Samples dry under full vacuum, 0.101 N/mm², in a chamber of at least 32 litres with walls at up to 275 °C, as the heaters run hotter than the samples' 220 °C; this part is its four walls, with a margin of 1.5 on yield. Measured back from the front rim, a collar surrounds it at 36 to 40 mm, ribs 8 mm thick and 222 mm long lie across the flat of each wall at 120, 225 and 330 mm, and a back plate closes it at 440 mm. A silicone gasket straddles the rim round a mouth 286 mm square, and air presses a glass pane on it with 8.5 kN; inside, a loose shelf carries 100 N, and outside, heater jackets are clamped flat. The inside meets water and solvent vapour, carries no paint or zinc and must wipe clean, in 400 ovens a year.

Vacuum, heat and solvent together point to bare 304 stainless, passivated. I take its yield at 275 °C as 130 MPa, so 87 MPa is allowed.

The wall is 4 mm. Its widest bay, from the last rib to the back, is 110 mm, where the plate sees 0.101 × 110² / (2 × 4²) = 38 MPa. At the ribs' ends I estimate about 80 MPa, close under the 87 MPa allowed, to be proved by a vacuum test. The pane's 8.5 kN is light work for the rim: spread over 1,100 × 4 mm, it is 2 MPa.

One laser-cut plate is rolled at four corners and closed by a single butt weld, so the four walls have only one seam between them to leak. The seam runs along the middle of the roof, where no spill can stand, and is dressed flush for the jackets and ribs.

The corners have 32 mm inside radius. They wipe clean and leave exactly the 222 mm flat that the ribs need. The volume is 35.6 litres. The rim is ground flat after all welding, because heat distorts it and the gasket seals there.

The model, in build123d:

```python
"""Chamber wrap. One plate with four rolled corners, its rim ground flat. The rim's R0.5 edges are drawn square and the butt weld as its root gap. The rim lies at z = 0, the walls run back toward -z, and the roof is at +y"""

from build123d import *

UP = (0, 0, 1)
SHEET = 1.2
BORE = 286
BORE_R = 32
WALL = 4
CHAMBER_L = 440
SKIN = BORE / 2 + WALL


def folded(plane, corners, start, end, t=SHEET, r=None):
    """Bent sheet: its outside corners, anticlockwise in the plane, extruded from start to end."""
    outside = [Vector(p) for p in corners]
    normals = [Vector(UP).cross(b - a).normalized() for a, b in zip(outside, outside[1:])]
    inside = [p + (m + n) * t / (1 + m.dot(n)) for p, m, n in zip(outside, normals[:1] + normals, normals + normals[-1:])]
    with BuildPart(mode=Mode.PRIVATE) as sheet:
        prism(plane, outside + inside[::-1], start, end)
        for points, radius in ((inside, r or t), (outside, (r or t) + t)):
            middles = [plane.offset((start + end) / 2).from_local_coords(p) for p in points[1:-1]]
            fillet([e for e in sheet.edges() if e.center() in middles], radius)
    add(sheet.part)


def prism(plane, corners, start, end, mode=Mode.ADD):
    with BuildSketch(plane.offset(start)) as section:
        Polygon(*corners, align=None)
    extrude(section.sketch, end - start, dir=plane.z_dir, mode=mode)


rim_stock = 0

with BuildPart() as wrap:
    corners = [(-0.05, SKIN), (-SKIN, SKIN), (-SKIN, -SKIN), (SKIN, -SKIN), (SKIN, SKIN), (0.05, SKIN)]
    folded(Plane.XY, corners, -CHAMBER_L, rim_stock, WALL, BORE_R)

result = wrap.part
```
